This is the wrap-round eye window of a toy dinosaur, flush in a head of two halves that trap it. Lamps must shine through; unlit, the inside should stay hidden. Millimetres, x rearward, z up, middle plane y = 0.

Opening, corners x/z/radius: −138/223/0, −116/209.3/12, −91/208.7/3, −79/227/2.8, −103/224.7/60, −120/221.7/1.5, −135/229.5/0, cut straight through sideways but for 0.6° of draft, which widens it from the middle plane outward. The head's wall is 2 thick.

Head surface: side profile x/z/exponent −64/175/2.5, −51.5/179.5/2.7, −43.5/188.5/3.1, −39/199/3.4, −38.5/210/3.4, −42/221.5/3.2, −51/230.5/2.9, −63/236/2.7, −78/238.5/2.6, −93/238/2.7, −107.5/235/3, −119.5/229.5/3.3, −128/221/3.3, −131.5/211/3.1, −129.5/201/2.8, −121/192/2.5, −107/186/2.3, −92/181.5/2.2, −78/177/2.3. From it, superellipses rise to 27.5 half width at (−70, 204), with 1.5° draft.

Lamp leads need the room behind x = −90. A thumb may press one side with 70 N. We need 100,000 a year.

Smoked polycarbonate does both optical jobs: it passes the lamps' light and looks black when they are off. It is also tough enough for a thumb. The outside simply continues the head's surface, with about 0.1 mm of gap round it at the middle, which the mould's draft widens toward the sides.

A flange about 1.5 mm wide lies behind the head's wall, from 2.1 to 3.3 mm under the skin. It keeps the window from coming out, and the closed halves keep it from going anywhere else, so it needs no screws or glue.

The long sides are the weak point, as each is a strip that could be pushed in. A web across the inside ties them together. It starts at the front, slopes down 20 degrees toward the rear and ends near x = −95, clear of the leads. It thins from about 1.7 to 1.1 mm on the way, because a slide that cores the inside draws out along it. The gate sits on the hidden flange.

CAD program (CadQuery, mm):

```python
"""Visor."""

import math
import cadquery as cq

DRAFT = math.tan(math.radians(1))  # the flange's edge
PIN_DRAFT = math.tan(math.radians(0.6))  # the window's edge
SKIN_DRAFT = math.tan(math.radians(1.5))
PANE_FLANGE, PANE_FRONT, PANE_BACK = 1.5, 2.1, 3.3  # the flange behind a window: its width, and its faces under the skin
HEAD_PROFILE = [(-64, 175, 2.5), (-51.5, 179.5, 2.7), (-43.5, 188.5, 3.1), (-39, 199, 3.4), (-38.5, 210, 3.4), (-42, 221.5, 3.2), (-51, 230.5, 2.9),
                (-63, 236, 2.7), (-78, 238.5, 2.6), (-93, 238, 2.7), (-107.5, 235, 3), (-119.5, 229.5, 3.3), (-128, 221, 3.3), (-131.5, 211, 3.1),
                (-129.5, 201, 2.8), (-121, 192, 2.5), (-107, 186, 2.3), (-92, 181.5, 2.2), (-78, 177, 2.3)]
HEAD_POLE, HEAD_HALF = (-70, 204), 27.5
VISOR = [(-138, 223, 0), (-116, 209.3, 12), (-91, 208.7, 3), (-79, 227, 2.8), (-103, 224.7, 60), (-120, 221.7, 1.5), (-135, 229.5, 0)]
VISOR_WEB, VISOR_WEB_DIP, VISOR_WEB_LENGTH = (-124, 221), 20, 31  # ties the visor's sides, so that a thumb can't push one in


def outline(corners, inset=0.0, y=0.0):
    """A closed wire through anticlockwise corners (x, z, radius), set in by inset."""
    points, bends = [cq.Vector(x, z) for x, z, _ in corners], []
    for k, (_, _, radius) in enumerate(corners):
        a, b = (points[k] - points[k - 1]).normalized(), (points[(k + 1) % len(points)] - points[k]).normalized()
        turn = math.atan2(a.x * b.y - a.y * b.x, a.dot(b))
        inward = cq.Vector(-a.y - b.y, a.x + b.x).normalized()
        tip = points[k] + inward * (inset / math.cos(turn / 2))
        r = max(radius - math.copysign(1, turn) * inset, 0.3) if radius else 0
        run = r * abs(math.tan(turn / 2))
        middle = tip + inward * math.copysign(r / math.cos(turn / 2) - r, turn)
        bends.append((tip - a * run, middle, tip + b * run, r))
    wire = cq.Workplane("XZ", origin=(0, y, 0)).moveTo(bends[-1][2].x, bends[-1][2].y)
    for start, middle, end, r in bends:
        wire = wire.lineTo(start.x, start.y)
        if r:
            wire = wire.threePointArc((middle.x, middle.y), (end.x, end.y))
    return wire.close().val()


def running_length(points):
    """The distance along a chain of points, at each of them."""
    run = [0]
    for p, q in zip(points, points[1:]):
        run.append(run[-1] + math.dist(p, q))
    return run


def quadrant(a, b, n, count):
    """Even steps along a quarter of a superellipse, as fractions from (1, 0) to (0, 1). n: 2 is round, 5 nearly square."""
    fine = [(math.cos(t) ** (2 / n), math.sin(t) ** (2 / n)) for t in (k * math.pi / 1200 for k in range(600))] + [(0, 1)]
    run = running_length([(p[0] * a, p[1] * b) for p in fine])
    steps, i = [], 0
    for k in range(count):
        s = run[-1] * k / count
        while run[i + 1] <= s:
            i += 1
        steps.append(tuple(p + (q - p) * (s - run[i]) / (run[i + 1] - run[i]) for p, q in zip(fine[i], fine[i + 1])))
    return steps + [(0, 1)]


def past(inset):
    """Each layer of a shell runs a little further past the parting than the one outside it."""
    return 0.1 + 0.1 * inset


def pebble(profile, pole, half, inset=0.0, crown=0.06):
    """A rounded half body: its side profile (x, z, fullness) shrinks toward the pole, where it is widest."""
    spokes, deep = [], half - inset + past(inset)
    for k, (x, z, n) in enumerate(profile):
        (x0, z0, _), (x1, z1, _) = profile[k - 1], profile[(k + 1) % len(profile)]
        way = (cq.Vector(x - x0, z - z0).normalized() + cq.Vector(x1 - x, z1 - z).normalized()).normalized()
        arm = cq.Vector(x - way.y * inset - pole[0], 0, z + way.x * inset - pole[1])
        lean = SKIN_DRAFT * half / arm.Length
        spokes.append([cq.Vector(pole[0], past(inset) - up * deep, pole[1]) + arm * ((crown + (1 - crown) * out) * (1 - lean * up))
                       for out, up in quadrant(arm.Length, half, n, 18)])
    steps = running_length([corner[:2] for corner in profile + profile[:1]])
    rings = [cq.Wire.assembleEdges([cq.Edge.makeSpline(list(ring), periodic=True, parameters=steps)]) for ring in zip(*spokes)]
    return cq.Workplane(obj=cq.Solid.makeLoft(rings))


def beyond():
    """All on the far side of the parting."""
    return cq.Workplane(origin=(-300, 0, -100)).box(600, 100, 500, centered=False)


def window_prism(window, inset, draft):
    """A window's outline drawn out along y, drafted."""
    return cq.Workplane(obj=cq.Solid.makeLoft([outline(window, inset + draft * (1 - y), y) for y in (1, -40)], True))


def pane(skin, window, rib):
    """A window that lies flush in both halves of a shell, with a flange behind them."""
    flange = skin(PANE_FRONT).intersect(window_prism(window, -PANE_FLANGE, DRAFT))
    return (
        skin(0)
        .intersect(window_prism(window, 0.08, PIN_DRAFT))
        .union(flange)
        .cut(skin(PANE_BACK).cut(rib))
        .cut(beyond())
        .mirror("XZ", union=True)
    )


def head_skin(inset):
    return pebble(HEAD_PROFILE, HEAD_POLE, HEAD_HALF, inset)


web = (
    cq.Workplane("XZ", origin=(0, 2, 0))
    .polyline([(-8, -0.9), (VISOR_WEB_LENGTH, -0.55), (VISOR_WEB_LENGTH, 0.55), (-8, 0.9)])
    .close()
    .extrude(42)
    .rotate((0, 0, 0), (0, 1, 0), VISOR_WEB_DIP)
    .translate((VISOR_WEB[0], 0, VISOR_WEB[1]))
)

result = pane(head_skin, VISOR, web)
```
